Design the ring that holds a burette's glass cylinder down in its seat. Users take it off by hand to clean the glass. Heights are from the top of the steel washer that the ring presses on.

- Washer: 21 mm bore, 28 mm outside, lying 0.5 mm below the top of a 28.5 mm recess. The glass through it is 20 mm across.
- Seat: male thread 46 x 2 mm, from 3.2 to 10.7 mm below the datum. Above the thread the seat is 36 mm across.
- Force: the piston can push the glass up with 90 N, and a soft washer under the steel one must also be squeezed.
- Torque: no more than 2 N m by hand, with wet gloves.
- Room: 54 mm across, from 14.7 mm below the datum to 4.8 mm above it.
- Titrant and ethanol may touch it.

1,000 a year are needed.

Wet gloves and 2 N m call for a large, ribbed ring. I use nearly all the room: 53 mm across at the foot and 17.5 mm high, with 36 grip grooves. They deepen toward the top, so they leave the mould along its pull.

Acetal slides well, which keeps the hand's torque down, and it is stiff enough for the clamp. The 46 x 2 thread is moulded on an unscrewing core. Behind it the wall is 3 to 3.5 mm, and about 2.3 mm at the deepest groove.

The washer lies below the recess edge, so a flat roof would land on the seat first. A pad 1 mm high, from 22 to 27 mm across, reaches into the recess and presses right over the glass flange. The roof over it is 3.8 mm thick in all. Its 22 mm hole clears the glass by 1 mm all round.

CAD program (FreeCAD, mm):

```python
"""Lock ring. Z = 0 is its foot, 13.7 mm below the top of the steel washer.

RING_Z and CYLINDER_Z are heights above the bench, of the ring's foot and the glass's.
"""

import FreeCAD as App
import Part
from FreeCAD import Vector
from math import radians, tan

SHEET = 1.5
RING_D = 53
RING_Z = 141.5
RING_H = 17.5
RING_THREAD = 46
CYLINDER_Z = 148
FLANGE_H = 4.5


def slope(angle):
    return tan(radians(angle))


def spun(skin):
    """A round body from the (r, z) corners of its section."""
    corners = [Vector(r, 0, z) for r, z in skin]
    section = Part.Face(Part.makePolygon(corners + corners[:1]))
    return section.revolve(Vector(0, 0, 0), Vector(0, 0, 1), 360)


WASHER_SET = 1.2
RING_PAD = 1
TAB_Z = CYLINDER_Z + FLANGE_H + WASHER_SET
RING_ROOF = TAB_Z + SHEET + RING_PAD - RING_Z


def flutes(count, radius, d, z0, z1):
    """Grip grooves that deepen toward the top, for draft."""
    groove = Part.makeCone(d / 2, d / 2 + (z1 - z0) * slope(1.5), z1 - z0, Vector(radius, 0, z0))
    return [groove.rotated(Vector(0, 0, 0), Vector(0, 0, 1), 360 * (k + 0.5) / count) for k in range(count)]


ring = spun([(RING_THREAD / 2, 0), (RING_D / 2, 0), (RING_D / 2 - 0.5, RING_H),
             (11, RING_H), (11, RING_ROOF - RING_PAD), (13.5, RING_ROOF - RING_PAD),
             (14, RING_ROOF), (RING_THREAD / 2, RING_ROOF)])

# Round the outer top edge
rim = [e for e in ring.Edges if e.BoundBox.ZMin > RING_H - 0.01 and e.BoundBox.XMax > RING_D / 2 - 1]
ring = ring.makeFillet(0.8, rim)

ring = ring.cut(flutes(36, RING_D / 2, 1.6, 0, RING_H))

result = ring
Part.show(result)
```
